Each rear corner of a mobile robot has a long slot in its 1.5 mm steel side panel, through which a laser scanner looks out. Design the housing behind the slot. It holds the scanner and keeps rain and dirt out of the machine. Left and right make 400 a year.

Datum: centre of the panel's corner radius (105 mm outside), at the slot's mid-height. The slot is 60 mm high. It starts with a rounded end 123 mm ahead of datum and runs round the corner to 82° from straight sideways.

The scanner hangs 65 mm outward and 26 mm rearward of datum, and looks 20° rearward of straight sideways. It is 54 mm across, 52 mm high and weighs 160 g. Two M3 screws, 36 mm apart and square to its view, enter from above; its two leads, 4 and 3 mm thick, leave between them. The panel's inner flange stands 10.5 mm inboard of datum. Below the housing, the space behind the panel is open to the ground.

The housing follows a curved corner and needs a closed back, so I mould it in ABS as a cup with 3 mm walls, 2.7 mm at the slanting back.

The mould opens along the scanner's line of view. Ceiling and floor therefore spread 1° toward the slot, which frees the part and keeps the view open. They are 58.8 mm apart at the scanner, which leaves almost 7 mm below its window.

A flange 2.5 mm thick reaches about 12 mm round the slot and follows the panel's inner curve, with 0.2 mm left for adhesive. No screws show outside.

The cup is the same above and below its middle. Turned over, the left one becomes the right one, so a single mould makes all 400. For that, ceiling and floor have the same drilled holes: two of 3.4 mm for the scanner's screws and one of 10 mm for its leads. Those that end up in the floor let rain drain away.

CAD program (build123d, mm):

```python
"""Rear slot pocket, drawn as the left one. The brief's datum lies at (256, 139, 0); +x points outward and +y rearward."""

import math
from functools import cache
from build123d import *

HALF = 361  # half the width
TAIL, TAIL_R = 244, 105  # rear face and rear corners
SEAM_Y = -567
SKIRT_FLAT, ARC_FLAT = 36, 6  # flats before and between the arcs of the nose
CHEEK_R, CHEEK_TURN, CORNER_R, CORNER_TURN = 2400, 6, 140, 77
PANEL_T = 1.5
BOND = 0.2  # glue line behind the covers
SLOT_H = 60
REAR_SLOT_Y = 16
REAR_SLOT_TURN = 82
REAR_SCANNER = (321, 165, 20)
SCANNER_HOLES, POCKET_DRAFT = [(0, -18), (0, 18)], 1
CUT = Mode.SUBTRACT
KEEP = Mode.INTERSECT
SIDES = (1, -1)
PLANES = {"x": Plane.YZ, "y": Plane.XZ, "z": Plane.XY}


def sin(a):
    return math.sin(math.radians(a))


def cos(a):
    return math.cos(math.radians(a))


def tan(a):
    return math.tan(math.radians(a))


def across(axis, at):
    """The sketch plane square to an axis; its coordinates are the two other axes in their order."""
    return PLANES[axis].offset(-at if axis == "y" else at)


def outline(*corners):
    """A sketch through corners (u, v) or (u, v, radius)."""
    with BuildSketch() as shape:
        points = [c[:2] for c in corners]
        turning = sum(a[0] * b[1] - a[1] * b[0] for a, b in zip(points, points[1:] + points[:1]))
        Polygon(*(points if turning > 0 else points[::-1]), align=None)
        for c in corners:
            if len(c) > 2:
                fillet(shape.vertices().sort_by_distance((c[0], c[1], 0))[0], c[2])
    return shape.sketch


def pad(sketch, axis, a, b, mode=Mode.ADD, draft=0):
    """Extrudes a sketch from a to b along an axis; with draft it narrows toward b."""
    return extrude(across(axis, a) * sketch, abs(b - a), dir=[math.copysign(axis == k, b - a) for k in "xyz"], taper=draft, mode=mode)


def nose_arcs(flats=True):
    """Centre, radius, first and last heading of the three arcs of the left half of the nose. Without flats the arcs grow until they meet."""
    point, heading, arcs = Vector(HALF, SEAM_Y - SKIRT_FLAT), 0, []
    for r, turn in ((CHEEK_R, CHEEK_TURN), (CORNER_R, CORNER_TURN), (None, 90 - CHEEK_TURN - CORNER_TURN)):
        r = r + (not flats) * ARC_FLAT / 2 / tan(turn / 2) if r else point.X / cos(heading)
        centre = point - Vector(cos(heading), -sin(heading)) * r
        arcs.append((centre, r, heading, heading + turn))
        heading += turn
        point = centre + Vector(cos(heading), -sin(heading)) * r - Vector(sin(heading), cos(heading)) * ARC_FLAT * flats
    return arcs


@cache
def plan(inset, flats=True):
    """The body seen from above."""
    left = [[Vector(HALF - TAIL_R, TAIL - TAIL_R) + Vector(cos(a), sin(a)) * (TAIL_R - inset) for a in (90, 45, 0)]]
    left += [[c + Vector(cos(h), -sin(h)) * (r - inset) for h in (a, (a + b) / 2, b)] for c, r, a, b in nose_arcs(flats)]
    right = [[Vector(-p.X, p.Y) for p in arc] for arc in left]
    arcs = right[:-1] + [[right[-1][0], left[-1][2], left[-1][0]]] + [arc[::-1] for arc in left[-2::-1]]
    with BuildSketch() as shape:
        with BuildLine():
            for arc, following in zip(arcs, arcs[1:] + arcs[:1]):
                ThreePointArc(*arc)
                if (following[0] - arc[2]).length > 1:
                    Line(arc[2], following[0])
        make_face()
    return shape.sketch


def slot_end(tip, way, length, grow):
    """A scanner slot seen square to the wall: a long band that narrows to a round tip over `length`."""
    h = SLOT_H / 2
    small = h * (h / length) ** 0.75
    large = ((length - small) ** 2 + h**2 - small**2) / (2 * (h - small))
    meet = Vector(way * (small - length), large - h) * ((small + grow) / (large - small)) + Vector(tip + way * small, 0)
    full, far = tip + way * length, tip + way * (length + 400)
    with BuildSketch() as shape:
        with BuildLine():
            ThreePointArc(meet, (tip - way * grow, 0), (meet.X, -meet.Y))
            for s in SIDES:
                TangentArc((full, s * (h + grow)), (meet.X, s * meet.Y), tangent=(-way, 0))
            Polyline((full, h + grow), (far, h + grow), (far, -h - grow), (full, -h - grow))
        make_face()
    return shape.sketch


@cache
def rear_slot(grow, deep=0):
    """The room of the left rear scanner slot, about its own height."""
    centre, ray = Vector(HALF - TAIL_R - min(grow, 10), TAIL - TAIL_R), Vector(cos(REAR_SLOT_TURN), sin(REAR_SLOT_TURN))
    near, far = centre + ray * 60, centre + ray * 160
    with BuildPart() as room:
        pad(outline((HALF + 60, REAR_SLOT_Y - 25), (HALF + 60, far.Y), (far.X, far.Y), (near.X, near.Y, 30), (HALF - 12 - deep, REAR_SLOT_Y + 12), (HALF - 8 - deep, REAR_SLOT_Y - 25)), "z", -SLOT_H, SLOT_H)
        pad(slot_end(REAR_SLOT_Y, 1, 85, grow), "x", 200, 450, KEEP)
    return room.part


def pocket_seats(x, y, heading):
    """Ceiling and floor of a scanner's pocket, at the scanner; they open toward its heading."""
    return [Pos(x, y) * Rot(0, 0, heading) * Rot(turn, 0, 0) * Pos(0, 0, SLOT_H / 2 - 0.6) * Rot(0, -POCKET_DRAFT, 0) for turn in (0, 180)]


def pocket_room(slot, scanner, grow):
    with BuildPart() as room:
        add(slot(grow, grow))
        for seat in pocket_seats(*scanner):
            split(bisect_by=Plane(seat).offset(grow), keep=Keep.BOTTOM)
    return room.part


def pocket_blank(slot, wall, scanner):
    """A cup behind a slot, alike above and below, so that it serves both sides."""
    with BuildPart() as pocket:
        add(pocket_room(slot, scanner, 12))
        pad(plan(wall + BOND + 2.5), "z", -SLOT_H, SLOT_H, CUT)
        add(pocket_room(slot, scanner, 3))
        pad(plan(wall + BOND), "z", -SLOT_H, SLOT_H, KEEP)
        add(pocket_room(slot, scanner, 0), mode=CUT)
    return pocket.part


def pocket_holes(scanner):
    """For the scanner's screws and leads; those in the floor drain the pocket."""
    return [(d, [seat * Pos(x, y, 3) for seat in pocket_seats(*scanner) for x, y in spots]) for d, spots in ((3.4, SCANNER_HOLES), (10, [(0, 0)]))]


blank = pocket_blank(rear_slot, PANEL_T, REAR_SCANNER)
wanted = pocket_holes(REAR_SCANNER)

with BuildPart() as piece:
    add(blank)
    for d, places in wanted:
        with Locations(*places):
            Cylinder(d / 2, 12, mode=CUT)

result = piece.part
```
